Design a closure for GL45 glass laboratory bottles, 500,000 a year. Gloved hands tighten it with up to 2.5 N m, and it must then be watertight. Loosened by half a turn, it must let steam through at 121 °C. It also sees -20 °C, ethanol and dilute bleach, and touches the sample.

What it meets, with depths below the rim:
- Round thread, 4 mm pitch, major up to 45.0 mm, minor up to 42.2, from 4 to 18 mm down.
- Mouth 30 ±0.3 mm, inner edge rounded by 2 mm.
- Flat rim from 34 to 37.8 mm across.
- A plastic ring round the rim, 38.0 to 42.1 mm across, standing 1.2 mm above it.
- The neck grows wider than the thread from 23.8 mm down.

Cost matters: an extra piece needs a strong reason.

A separate liner would cost a piece and a fitting step, so the seal is moulded in. Polypropylene takes the steam and the cleaners, and is springy enough for a thin lip.

The lip is 0.7 mm thick and reaches 2.6 mm into the mouth. It is squeezed 0.24 mm a side, and 0.09 to 0.39 over the mouth's tolerance. Outside it, a seat 0.8 mm wide at 35 mm diameter lands on the flat rim as stop and second seal. Half a turn lifts the cap 2 mm, which leaves the lip about 0.5 mm clear.

The ceiling is 3 mm above the rim, so the ring has 1.8 mm of room. The skirt ends 20 mm below the rim, short of the wider neck. Its thread overlaps the neck's by 12 mm, three turns.

The cap is moulded on an unscrewing core and gated in the roof. A 54 mm band keeps 2.7 mm of wall round the 48.6 mm entry, and 36 drafted ribs give grip. Closing torque needs a test on first mouldings.

CAD program (FreeCAD, mm):

```python
"""Screw cap, mouth down. Z = 0 is the skirt's edge, 20 mm below the bottle's rim.

RIM_Z, THREAD_TO and CAPPED_H are heights above the bench that the bottle stands on.
"""

import FreeCAD as App
import Part
from FreeCAD import Vector
from math import radians, sin, tan

THREAD_R = 45 / 2
PITCH = 4
TURNS = 3  # from first catch to seated
RIM_Z = 225
BORE_R = 30 / 2
THREAD_TO = 221
CAP_R, CAP_H, BAND_H = 54 / 2, 25, 6
CAPPED_H = 230  # bench to top, closed hand-tight
SKIRT_R, TOP_ROUND = 25, 1.5
RIBS, RIB_ROUND, RIB_H, RIB_TOP = 36, 1.4, 0.9, 24.6
DRAFT = 1
ROOF = 2  # a cap's least wall; it leaves the GL45 seal 3 below the ceiling
ENTRY_R = 24.3  # plain mouth of the skirt
STOP_R, STOP_WIDTH = 17.5, 0.8  # seat: lands on the rim as the stop and the second seal
LIP_WALL, LIP_DEPTH, LIP_LEAD = 0.7, 2.6, 0.6  # plug lip: wall, depth below the rim, length of its lead-in
LIP_SQUEEZE = 0.25  # a side, drawn unbent; a mouth of 30 +-0.3 leaves 0.1 to 0.4
LAND, ROOT_ROUND, RIB_DRAFT = 0.4, 0.5, 0.1  # thin edges; root and widening of lip and seat
TAPER = tan(radians(DRAFT))
CEILING = CAP_H - ROOF
CAP_Z = CAPPED_H - CAP_H
CAP_THREAD_FROM = THREAD_TO - TURNS * PITCH - CAP_Z
ORIGIN, AXIS = Vector(0, 0, 0), Vector(0, 0, 1)


def turned(corners):
    """The solid that a half section sweeps about Z."""
    points = [Vector(corner[0], 0, corner[1]) for corner in corners]
    edges = []
    last = points[0]  # on the axis, never rounded
    for i in range(1, len(points)):
        point = points[i]
        if len(corners[i]) == 3:
            radius = corners[i][2]
            back = (points[i - 1] - point).normalize()
            ahead = (points[(i + 1) % len(points)] - point).normalize()
            half = back.getAngle(ahead) / 2
            start = point + back * (radius / tan(half))
            middle = point + (back + ahead).normalize() * (radius / sin(half) - radius)
            end = point + ahead * (radius / tan(half))
            edges.append(Part.LineSegment(last, start).toShape())
            edges.append(Part.Arc(start, middle, end).toShape())
            last = end
        else:
            edges.append(Part.LineSegment(last, point).toShape())
            last = point
    edges.append(Part.LineSegment(last, points[0]).toShape())
    return Part.Face(Part.Wire(edges)).revolve(ORIGIN, AXIS, 360)


rim = RIM_Z - CAP_Z
lip_out, lip_in, tip = BORE_R + LIP_SQUEEZE, BORE_R + LIP_SQUEEZE - LIP_WALL, rim - LIP_DEPTH
stop_in, stop_out = STOP_R - STOP_WIDTH / 2, STOP_R + STOP_WIDTH / 2
outside = turned([
    (0, 0), (CAP_R, 0), (CAP_R - BAND_H * TAPER, BAND_H, 0.4), (SKIRT_R, BAND_H, 0.5),  # band
    (SKIRT_R - (CAP_H - BAND_H) * TAPER, CAP_H, TOP_ROUND), (0, CAP_H),  # skirt and top
])
room = turned([
    (0, 0), (ENTRY_R, 0), (ENTRY_R - RIB_DRAFT, CAP_THREAD_FROM - 1, 1),  # mouth
    (THREAD_R, CAP_THREAD_FROM), (THREAD_R, CEILING, ROOT_ROUND),  # thread
    (stop_out + RIB_DRAFT, CEILING, ROOT_ROUND), (stop_out, rim, 0.2),  # seat
    (stop_in, rim, 0.2), (stop_in - RIB_DRAFT, CEILING, ROOT_ROUND),
    (lip_out + RIB_DRAFT / 2, CEILING, ROOT_ROUND), (lip_out, tip + LIP_LEAD, 1), (lip_in + LAND, tip),  # lip
    (lip_in, tip), (lip_in - RIB_DRAFT, CEILING, ROOT_ROUND), (0, CEILING),
])
rib = turned([(0, BAND_H - 1), (RIB_ROUND, BAND_H - 1), (RIB_ROUND, RIB_TOP, RIB_ROUND - 0.1), (0, RIB_TOP)])
# on the -X side, so that the rib's seam lies inside the skirt
rib.rotate(ORIGIN, Vector(0, 1, 0), DRAFT)
rib.translate(Vector(-(SKIRT_R + BAND_H * TAPER + RIB_H - RIB_ROUND), 0, 0))
ribs = [rib.rotated(ORIGIN, AXIS, i * 360 / RIBS) for i in range(RIBS)]
cap = outside.fuse(ribs).cut(room)

result = cap
Part.show(result)
```
